This body houses the spool of a five-port air valve that works a vehicle's door cylinder. Datum: the middle of the spool's travel; z along the spool, x away from the cylinder.

1. Spool: 8.9 mm, 54.4 mm long, moving 2 mm each way. Its rubber packings, 9.26 mm across, sit at z = ±7.1, ±8.9 and ±22, and must pass every opening unharmed.
2. Toward the cylinder: two R 1/4 fittings, at z = ±9.
3. Away from it: an R 1/4 supply fitting at z = 0, with a 14.3 mm hexagon, and two R 1/8 exhausts with 15 mm silencers.
4. Each end takes a pilot housing 18 mm wide, centred by a spigot 15.9 mm across and 2 mm long, and held by two M2 screws. It wants supply air at x = 9.7, 4.8 mm to the side.
5. Air behind each pilot piston must vent.
6. 10 bar; damp and salt.
7. 5,000 a year.

Five ports, a stepped outline and 5,000 a year point to die casting, in A380. The port faces and ends carry 0.6 mm of stock and are machined; the outside is painted.

The body is 60 x 18 x 40 mm. Five galleries, 8 mm apart, cross the 9 mm bore. Each is a shallow vee, 0.55 mm deep with 14° flanks, so a packing rides in and out without meeting a sharp edge. The exhausts stand at z = ±16, where the silencers just clear the supply fitting's hexagon.

The 1/4 ports are drilled 14.1 mm deep, which leaves 0.85 mm to the gallery below; 3 mm holes make the connection. At 18 mm wide there is 2.4 mm of wall beside each 1/4 thread. Cored holes even out the thick places.

A 16 mm register at each end centres the pilot housing on the bore. A slanting 2.3 mm drilling brings supply air to each end, and a 1.6 mm hole vents each piston's back.

CAD program (FreeCAD, mm):

```python
"""Valve body."""

import math
import FreeCAD as App
import Part
from FreeCAD import Vector


class Thread:
    def __init__(self, d, pitch, core):
        self.d, self.pitch, self.core = d, pitch, core


M2 = Thread(2, 0.4, 1.6)
PIPE_4, PIPE_8 = Thread(13.157, 1.337, 11.6), Thread(9.728, 0.907, 8.7)
EXHAUST_TAP = 8.8
EXHAUST_DEPTH = 10.2
VALVE_PORT_TAP, VALVE_PORT_DEPTH = 12, 14.1  # the valve's 1/4 ports stop short of the spool's galleries
VALVE_LEN, VALVE_W, WORK_X, TOP_X, SUPPLY_X, BLOCK_LEN, BLOCK_R = 60, 18, -20, -11, 20, 36, 5
WORK_AT, EXHAUST_AT, CAST_DRAFT, CAST_STOCK = 9, 16, 1.5, 0.6
SPOOL_BORE, GALLERY_D, GALLERY_W, GALLERY_PITCH, FEED_D, WORK_FEED_Y = 9, 10.1, 1, 8, 3, 1.9
RAMP_LEN, RAMP_ANGLE = 1.8, 14  # a gallery is a shallow vee: its flanks lead a packing back into the bore from any height
REGISTER_D, REGISTER_DEPTH, REGISTER_EDGE = 16, 2.2, 0.3  # centres each pilot housing on the spool bore
SPOOL_MOUTH_D, SPOOL_MOUTH_LEN = 9.8, 0.7  # leads the packings in
VENT_Y, VENT_D = 6.4, 1.6  # from under each pilot piston into the manifold screw's hole
PILOT_WAY, PILOT_WAY_TO, PILOT_WAY_D = (9.7, -4.8), (5.9, -4.7, 3), 2.3  # from each end, under the exhaust port, into the supply port
FIXING_X, FIXING_AT, FIXING_D = 17, 26, 3.2
NOTCH_X, NOTCH_LEN, NOTCH_DEPTH, MANIFOLD_Y, MANIFOLD_AT, MANIFOLD_D = -5, 6, 4.8, 6.7, 21.2, 2.7
WORK_CORING, SUPPLY_CORING = (3.8, 11), (3.2, 7.8)  # diameter and depth of the holes that even out the casting's walls
CORING_Y, CORING_AT, CORING_DRAFT = 5.8, 9.6, 2.5
END_CORING, END_CORING_D, END_CORING_DEPTH = (10.9, 2.2), 4.2, 7
END_SCREWS = [(-7.8, 6.4), (13.6, -6.6)]
END_TAP = 4.2
END_DEPTH = 4.8
MOULD_DRAFT = 0.5


def loop(points, y=0):
    """A closed outline from (x, z) corners, at a given y."""
    corners = [Vector(x, y, z) for x, z in points]
    return Part.makePolygon(corners + corners[:1])


def half_section(points):
    """Half of a round piece's section, from (diameter, z) corners."""
    return Part.Face(loop([(d / 2, z) for d, z in points]))


def turned(points):
    return half_section(points).revolve(Vector(0, 0, 0), Vector(0, 0, 1), 360)


def hole(body, at, along, wall):
    """Cuts a round hole from a point along a direction; wall lists its (diameter, depth) corners."""
    closed = [(0, wall[0][1]), *wall] + ([(0, wall[-1][1])] if wall[-1][0] else [])
    tool = turned(closed)
    tool.Placement = App.Placement(Vector(at), App.Rotation(Vector(0, 0, 1), Vector(along)))
    return body.cut(tool)


def drilled(d, depth, point=True):
    return [(d, 0), (d, depth)] + [(0, depth + 0.3 * d)] * point


def tapped(thread, tap, depth, point=True, start=0, lead=0.4):
    return [(thread.d + 2 * lead, start), (thread.d, start + lead), (thread.d, tap), (thread.core, tap), *drilled(thread.core, depth, point)[1:]]


def drafted(d, depth, draft=MOULD_DRAFT):
    return [(d, 0), (d - 2 * depth * math.tan(math.radians(draft)), depth)]


def cored(d, depth, draft):
    """What a die's core pin leaves: drafted, with its tip eased."""
    mouth, (tip, _) = drafted(d, depth - 0.5, draft)
    return [mouth, (tip, depth - 0.5), (tip - 0.3, depth - 0.15), (tip - 1, depth)]


def block(xs, ys, zs):
    return Part.makeBox(*(b - a for a, b in (xs, ys, zs)), Vector(xs[0], ys[0], zs[0]))


def across(width):
    return -width / 2, width / 2


WORK_PORTS = [(s * WORK_AT, s * GALLERY_PITCH) for s in (-1, 1)]
SUPPLY_PORTS = [(0, PIPE_4, VALVE_PORT_TAP, VALVE_PORT_DEPTH)] + [(s * EXHAUST_AT, PIPE_8, EXHAUST_TAP, EXHAUST_DEPTH) for s in (-1, 1)]
RAMP_D = SPOOL_BORE + 2 * RAMP_LEN * math.tan(math.radians(RAMP_ANGLE))
GALLERIES = [k * GALLERY_PITCH for k in range(-2, 3)]
CORINGS = [((WORK_X, s * CORING_Y, 0), (1, 0, 0), *WORK_CORING) for s in (-1, 1)]
CORINGS += [((SUPPLY_X, s * CORING_Y, z), (-1, 0, 0), *SUPPLY_CORING) for s in (-1, 1) for z in (-CORING_AT, CORING_AT)]
CORINGS += [((END_CORING[0], s * END_CORING[1], s * VALVE_LEN / 2), (0, 0, -s), END_CORING_D, END_CORING_DEPTH) for s in (-1, 1)]


def pilot_way(s):
    """The drilling that takes supply air to the front (1) or rear (-1) end: its start, just outside the face, its direction and its depth."""
    mouth, (x, y, z) = Vector(PILOT_WAY[0], s * PILOT_WAY[1], s * VALVE_LEN / 2), PILOT_WAY_TO
    way = Vector(x, s * y, s * z) - mouth
    along = Vector(way).normalize()
    return mouth - along * 0.2, along, way.Length


def valve_casting():
    """The outside as cast, with stock on the port faces and the ends."""
    end, step, work, supply = VALVE_LEN / 2 + CAST_STOCK, BLOCK_LEN / 2, WORK_X - CAST_STOCK, SUPPLY_X + CAST_STOCK
    slope = math.tan(math.radians(CAST_DRAFT))

    def outline(y):
        inset = abs(y) * slope
        half = [(work + inset, step - inset), (TOP_X + inset, step - inset), (TOP_X + inset, end - inset), (supply - inset, end - inset)]
        return loop(half + [(x, -z) for x, z in reversed(half)], y)

    casting = Part.makeLoft([outline(y) for y in (-VALVE_W / 2, 0, VALVE_W / 2)], True, True)
    far_side = [e for e in casting.Edges if e.BoundBox.YMin > VALVE_W / 2 - 0.1]
    casting = casting.makeFillet(BLOCK_R, [e for e in far_side if e.BoundBox.ZLength < 0.1 and e.CenterOfMass.x < TOP_X])
    for s in (-1, 1):
        sections = []
        for height in (0, NOTCH_DEPTH):
            grow = height * slope
            x0, x1 = TOP_X - 1 - grow, NOTCH_X + grow
            z0, z1 = s * (step + 0.2 - grow), s * (step + 0.2 + NOTCH_LEN + grow)
            sections.append(loop([(x0, z0), (x1, z0), (x1, z1), (x0, z1)], s * (VALVE_W / 2 - NOTCH_DEPTH + height)))
        casting = casting.cut(Part.makeLoft(sections, True, True))
    return casting


valve = valve_casting().common(block((WORK_X, SUPPLY_X), across(2 * VALVE_W), across(VALVE_LEN)))
end = VALVE_LEN / 2
edge = [(SPOOL_BORE, GALLERY_W / 2 + RAMP_LEN), (RAMP_D, GALLERY_W / 2), (GALLERY_D, GALLERY_W / 2)]
galleries = [(d, z + s * dz) for z in GALLERIES for s in (-1, 1) for d, dz in edge[::-s]]
floor = end - REGISTER_DEPTH
mouth = [(SPOOL_BORE, floor - SPOOL_MOUTH_LEN), (SPOOL_MOUTH_D, floor), (REGISTER_D, floor), (REGISTER_D, end - REGISTER_EDGE),
         (REGISTER_D + 2 * REGISTER_EDGE, end)]
valve = hole(valve, (0, 0, 0), (0, 0, 1), [(d, -z) for d, z in reversed(mouth)] + galleries + mouth)
for at, along, d, depth in CORINGS:
    valve = hole(valve, at, along, cored(d, depth, CORING_DRAFT))
for port, feed in WORK_PORTS:
    valve = hole(valve, (WORK_X, 0, port), (1, 0, 0), tapped(PIPE_4, VALVE_PORT_TAP, VALVE_PORT_DEPTH, point=False))
    for y in (-WORK_FEED_Y, WORK_FEED_Y):
        valve = hole(valve, (WORK_X, y, feed), (1, 0, 0), drilled(FEED_D, -WORK_X, point=False))
for z, thread, tap, depth in SUPPLY_PORTS:
    valve = hole(valve, (SUPPLY_X, 0, z), (-1, 0, 0), tapped(thread, tap, depth, point=False))
    valve = hole(valve, (SUPPLY_X, 0, z), (-1, 0, 0), drilled(FEED_D, SUPPLY_X, point=False))
for s in (-1, 1):
    at, along, depth = pilot_way(s)
    valve = hole(valve, at, along, drilled(PILOT_WAY_D, depth))
    valve = hole(valve, (0, s * VENT_Y, s * end), (0, 0, -s), drilled(VENT_D, end - MANIFOLD_AT))
    for x, y in END_SCREWS:
        valve = hole(valve, (x, s * y, s * end), (0, 0, -s), tapped(M2, END_TAP, END_DEPTH, lead=0.2))
    valve = hole(valve, (SUPPLY_X, s * MANIFOLD_Y, s * MANIFOLD_AT), (-1, 0, 0), drilled(MANIFOLD_D, SUPPLY_X - NOTCH_X + 1, point=False))
    valve = hole(valve, (FIXING_X, -VALVE_W / 2, s * FIXING_AT), (0, 1, 0), drilled(FIXING_D, VALVE_W, point=False))

result = valve
Part.show(result)
```
